At the tail of a small drone a 3 g video aerial, about 40 mm tall, leans 15° back and must survive being rolled on. Its stem is 2.5 mm in diameter and ends 2.5 mm below the deck's top; the lead below it has a plug of 2.0 x 2.9 mm that must be threaded through first, and the aerial should push in and stay without glue. From the point where its axis meets the deck, x rearward, M2 screws stand at x -6 and x 9.5; the rear one also clamps a metal standoff below the deck and must keep its pull. Yearly need: 1,000.

The plug is wider than the stem it leads, so a round bore that passes the plug could never grip the stem. I make the bore a slot of 2.1 x 3.1 mm. The plug goes through it flat, and the stem then pushes its flats apart by 0.4 mm and is held.

That needs a soft material, and TPU also lets the aerial bend over in a crash. The tube is 12.8 mm long and 5.4 mm across, and widens to 8.4 mm at the root, where bending is greatest. Its mouth is round and slit 4.5 mm deep, to lead the stem in.

The foot is 2.3 mm thick. Its rear hole grips a steel sleeve, which takes the standoff screw's pull that TPU would let go. The mould opens along the leaning tube, and the bore widens by half a degree each way from its waist so that both cores draw out. The two screw holes stand square to the foot, 15° off that draw, and fixed pins would catch in them by 2.3 x tan 15° = 0.6 mm. So the mould leaves them out, and they are punched through the foot afterwards, 2.2 mm in front and 2.6 mm at the rear.

CAD program (build123d, mm):

```python
"""Aerial holder."""

from math import cos, radians, tan
from build123d import *

M2_CLEAR = 2.2
SOFT_FIT = 0.2
LIMITER_D = 2.8  # the steel sleeve in the rear hole, which takes the pull of the standoff's screw
TAIL_X = 58.5
DRAFT = 1
AERIAL_X = 49
AERIAL_LEAN = 15
STEM_D = 2.5
HOLDER_T, HOLDER_W, HOLDER_END_D, HOLDER_TUBE_D, HOLDER_TUBE_L, HOLDER_ROOT_D = 2.3, 9, 5.4, 5.4, 12.8, 8.4
HOLDER_SCREW_X = 43  # second screw of the holder
HOLDER_SCREWS = [(HOLDER_SCREW_X - AERIAL_X, 0), (TAIL_X - AERIAL_X, 0)]
HOLDER_SLIT, HOLDER_SLIT_L, HOLDER_BLEND_H = 1, 4.5, 6
HOLDER_SLOT = (2.1, 3.1, 0.2)  # the soft tube's bore is a slot: it passes the U.FL plug on the aerial's lead, and its flats grip the stem
HOLDER_WAIST_Z = HOLDER_TUBE_L - HOLDER_SLIT_L - 0.5  # where the slot is narrowest
DOWN = (Align.CENTER, Align.CENTER, Align.MAX)


def holder_bore():
    """The way of the aerial's plug and stem, along the leaning tube."""
    slit_z, top = HOLDER_TUBE_L - HOLDER_SLIT_L, HOLDER_TUBE_L + 1
    with BuildPart() as bore:
        for end in (-HOLDER_T, top):
            with BuildSketch(Plane.XY.offset(HOLDER_WAIST_Z)):
                RectangleRounded(*HOLDER_SLOT)
            extrude(amount=end - HOLDER_WAIST_Z, taper=-DRAFT / 2)
        with BuildSketch(Plane.XZ):  # the round mouth leads the stem in between the flats
            Polygon((0, HOLDER_WAIST_Z), (HOLDER_SLOT[0] / 2 - 0.1, HOLDER_WAIST_Z), (STEM_D / 2, slit_z), (STEM_D / 2 + 0.1, top), (0, top), align=None)
        revolve(axis=Axis.Z)
    return bore.part


def holder_holes():
    """Its two screw holes, square to the foot; the rear one grips a steel sleeve."""
    with BuildPart() as holes:
        for (x, y), d in zip(HOLDER_SCREWS, (M2_CLEAR, LIMITER_D - SOFT_FIT)):
            with Locations((x, y, HOLDER_T)):
                Cylinder(d / 2, HOLDER_T, align=DOWN)
    return holes.part


lean, root_z = Rot(0, AERIAL_LEAN, 0), 1.2
with BuildPart() as tube:
    with BuildSketch(Plane.XZ):
        with BuildLine():
            knee = (HOLDER_TUBE_D / 2, HOLDER_BLEND_H)
            wall = Polyline((HOLDER_ROOT_D / 2, root_z), (0, root_z), (0, HOLDER_TUBE_L), (HOLDER_TUBE_D / 2 - 0.1, HOLDER_TUBE_L), knee)
            TangentArc(knee, (HOLDER_ROOT_D / 2, root_z), tangent=wall % 1)
        make_face()
    revolve(axis=Axis.Z)
    with Locations((0, 0, HOLDER_TUBE_L)):
        Box(HOLDER_SLIT, HOLDER_TUBE_D, HOLDER_SLIT_L, align=(Align.CENTER, Align.MAX, Align.MAX), mode=Mode.SUBTRACT)
with BuildPart() as holder:
    with BuildSketch():
        with Locations((-HOLDER_T / 2 * tan(radians(AERIAL_LEAN)), 0)):
            with Locations(*HOLDER_SCREWS):
                Circle(HOLDER_END_D / 2)
        Circle(HOLDER_W / 2)
        make_hull()
    extrude(amount=HOLDER_T / cos(radians(AERIAL_LEAN)), dir=lean.z_axis.direction)
    with Locations(lean):
        add(tube.part)
        add(holder_bore(), mode=Mode.SUBTRACT)
    add(holder_holes(), mode=Mode.SUBTRACT)

result = holder.part
```
